A shaft spinning at 30,000 rpm floats in magnets, and this is the iron of the upper radial set. It must pull the shaft along two crossed axes, either way, with at least 140 N when centred.

Take the shaft's axis as datum. The laminated journal is 59.7 mm in diameter and can move 0.15 mm off centre before a bearing stops it. The core is shrunk into an aluminium column with a 98 mm bore, heated to 140 °C for fitting, and must stay tight to 90 °C. A 3 mm square key at 0°, half sunk in the column, lines it up with the position sensors.

Coils have 180 turns and carry up to 1.8 A. Each is 8 mm long and 5 mm thick all round. Height with coils: 40 mm at most. Sensor leads pass down through the core at 112.5°, about 40 mm from the axis. Vacuum with purge gas. Yearly need: 400.

Currents change constantly to hold the shaft, so solid iron would lag and heat up. The core is cut from 0.2 mm electrical sheet, bonded, and ground on its seat and poles.

Eight poles stand 45° apart, and two neighbours form one magnet. The poles end at 30.25 mm radius, a 0.4 mm gap, so the shaft lands before it touches them. At 1.8 A the gap carries 1.02 T. Poles 10 mm wide and 22 mm high then pull with 2 × 91 × cos 22.5° = 168 N. With the coils the height is 32 mm.

The ring behind the poles is 7 mm thick and carries 1.02 × 10 / 7 = 1.46 T. The space between two poles falls at 112.5° and passes the sensor leads.

The outside is 98.09 mm. The hot column grows 0.28 mm and lets it in, and 0.09 mm of grip lasts to about 95 °C. A slot 1.5 mm deep takes the key.

The model, in build123d:

```python
"""Upper radial core."""

from build123d import *

COLUMN_BORE_R = 49
UPPER_H = 22
CORE_R = COLUMN_BORE_R + 0.045
KEY = 3
KEY_PLAY = 0.05
POLES = 8
POLE_W = 10
POLE_R = 30.25
BACK_R = 42
height = UPPER_H
stock = 0

with BuildPart() as core:
    with BuildSketch():
        Circle(CORE_R + stock)
        Circle(BACK_R, mode=Mode.SUBTRACT)
        with PolarLocations((POLE_R + BACK_R) / 2, POLES):
            Rectangle(BACK_R - POLE_R + 4, POLE_W)
        Circle(POLE_R - stock, mode=Mode.SUBTRACT)
        with Locations((COLUMN_BORE_R, 0)):
            Rectangle(KEY, KEY + KEY_PLAY, mode=Mode.SUBTRACT)
    extrude(amount=height)

result = core.part
```
